Inside an optical dividing head, light from a glass circle must be led from one side of the spindle to the other, so that opposite lines can be seen together. The two reading points lie 66 mm left and right of the axis, on a line taken here as horizontal. The part goes in the 26 mm between a machined boss and the glass, round a turning 58 mm spacer.

It holds four 14 mm rod mirrors and two 100 mm focus lenses in 14 mm cells, each lens about 100 mm of light path from the lines. Four M5 screws come through the boss on a 98 mm circle, 40 degrees above and below the horizontal. A reader bolts to the left end with two M4 screws 82.5 mm out, and a lamp bar to a face 88 mm out on the right, both with screws 9 mm above and below the axis. Stray light must be kept down; 200 a year.

Mirrors and lenses stay aligned best if one solid piece holds them, so this is a single 176 x 102 x 22 mm block of 6061 aluminium, milled, drilled and black anodised against stray light. It leaves 4 mm to the glass, and its 62 mm centre hole clears the turning spacer by 2 mm.

The light path is made of straight holes. An 8 mm hole enters at each reading point, a 14 mm hole leads along each side, and a 14 mm cross hole 48 mm from the axis joins them. That offset leaves 10 mm of metal beside the centre hole. With the lenses 33 mm either side of the middle, their path to the lines comes to about 100 mm.

Small holes from the edge take each lens's set screw and an eccentric key that slides it into focus. Two more, one from each face, lock the mirrors in the cross hole; the other two mirrors are cemented. The M5 threads are 11 mm deep, and the reader's screw heads lie in counterbores 5 mm deep.

The model, in build123d:

```python
"""Bridge. Four mirrors and two lenses lead the light round the spindle, from one side of the circle to the other.

The origin lies on the spindle's axis, 42 mm in front of the boss's machined face; z points to the glass and y down.
"""

from math import cos, radians, sin
from build123d import *

CUT = Mode.SUBTRACT
ON = (Align.CENTER, Align.CENTER, Align.MIN)
PITCH = {3: 0.5, 4: 0.7, 5: 0.8, 6: 1, 8: 1.25, 10: 1.5, 12: 1.75, 16: 2}
FRONT_BOSS = 42
COLLAR_D = 58
READ_R = 66
OPTIC_D = 14
BRIDGE_HALF, BRIDGE_Y, BRIDGE_T, BRIDGE_PCD, CROSS_Y, RELAY_X = 88, (-42, 60), 22, 98, 48, 33
BAR_SCREWS = (-9, 9)
FOOT_IN = 77
BRIDGE_MID = FRONT_BOSS + BRIDGE_T / 2
BRIDGE_END = FRONT_BOSS + BRIDGE_T
MIRROR_L = 20
MIRROR_FLAT = 6


def polar(r, angle):
    return Vector(r * cos(radians(angle)), r * sin(radians(angle)))


def half_section(*corners):
    """The half section of a turned piece: (diameter, z) or (diameter, z, chamfer) at each corner."""
    at = [Vector(c[0] / 2, 0, c[1]) for c in corners]
    points = []
    for k, c in enumerate(corners):
        sides = (at[k - 1], at[(k + 1) % len(at)])
        points += [at[k] + (s - at[k]).normalized() * c[2] for s in sides] if len(c) > 2 else [at[k]]
    return Face(Wire.make_polygon(points))


class Turned(BasePartObject):
    """A half section revolved about z."""

    def __init__(self, *corners, mode=Mode.ADD):
        super().__init__(Solid.revolve(half_section(*corners), 360, Axis.Z), mode=mode)


class Tapped(Turned):
    """A blind thread below z = 0, with its core hole two and a half pitches deeper."""

    def __init__(self, d, depth, pitch=None):
        pitch = pitch or PITCH[d]
        core, floor = d - pitch, -depth - 2.5 * pitch
        super().__init__((0, 0), (d, 0), (d, -depth), (core, -depth), (core, floor), (0, floor), mode=CUT)


def facing(at, way, x_dir=None):
    """A place whose z points that way."""
    return Location(Plane(origin=at, x_dir=x_dir, z_dir=way))


BRIDGE_SCREWS = [polar(BRIDGE_PCD / 2, a) for a in (40, 140, 220, 320)]
READER_SCREWS = [(-(BRIDGE_HALF + FOOT_IN) / 2, y) for y in BAR_SCREWS]
RELAY_SETS, RELAY_KEYS = ([s * (RELAY_X + x) for s in (-1, 1)] for x in (-4, 4))  # an eccentric key slides each lens into focus
MIRROR_SETS = [facing((s * (READ_R + MIRROR_L - 5), CROSS_Y, BRIDGE_MID - s * MIRROR_FLAT), (0, 0, -s)) for s in (-1, 1)]


def bridge_outline():
    with BuildSketch() as s, Locations((0, sum(BRIDGE_Y) / 2)):
        RectangleRounded(2 * BRIDGE_HALF, BRIDGE_Y[1] - BRIDGE_Y[0], 3)
    return s.sketch


with BuildPart() as p:
    extrude(Pos(0, 0, FRONT_BOSS) * bridge_outline(), BRIDGE_T)
    with Locations((0, 0, BRIDGE_END)):
        Hole(COLLAR_D / 2 + 2)
        with Locations((-READ_R, 0), (READ_R, 0)):
            Hole(4, BRIDGE_T / 2)
    with Locations(facing((0, CROSS_Y, BRIDGE_MID), (1, 0, 0))):
        Hole(OPTIC_D / 2)
    with Locations(*[facing((x, BRIDGE_Y[0], BRIDGE_MID), (0, -1, 0)) for x in (-READ_R, READ_R)]):
        Hole(OPTIC_D / 2, CROSS_Y - BRIDGE_Y[0])
    with Locations(*[facing((x, BRIDGE_Y[1], BRIDGE_MID), (0, 1, 0)) for x in RELAY_SETS + RELAY_KEYS]):
        Hole(2, BRIDGE_Y[1] - CROSS_Y)
    with Locations(*MIRROR_SETS):
        Cylinder(2, BRIDGE_T, align=ON, mode=CUT)
    with Locations(*[facing(at + (0, 0, FRONT_BOSS), (0, 0, -1)) for at in BRIDGE_SCREWS]):
        Tapped(5, 11)
    with Locations(*[facing((*at, FRONT_BOSS), (0, 0, -1)) for at in READER_SCREWS]):
        CounterBoreHole(2.25, 4, 5, BRIDGE_T)
    with Locations(*[facing((BRIDGE_HALF, y, BRIDGE_MID), (1, 0, 0)) for y in BAR_SCREWS]):
        Tapped(4, 8)

result = p.part
```
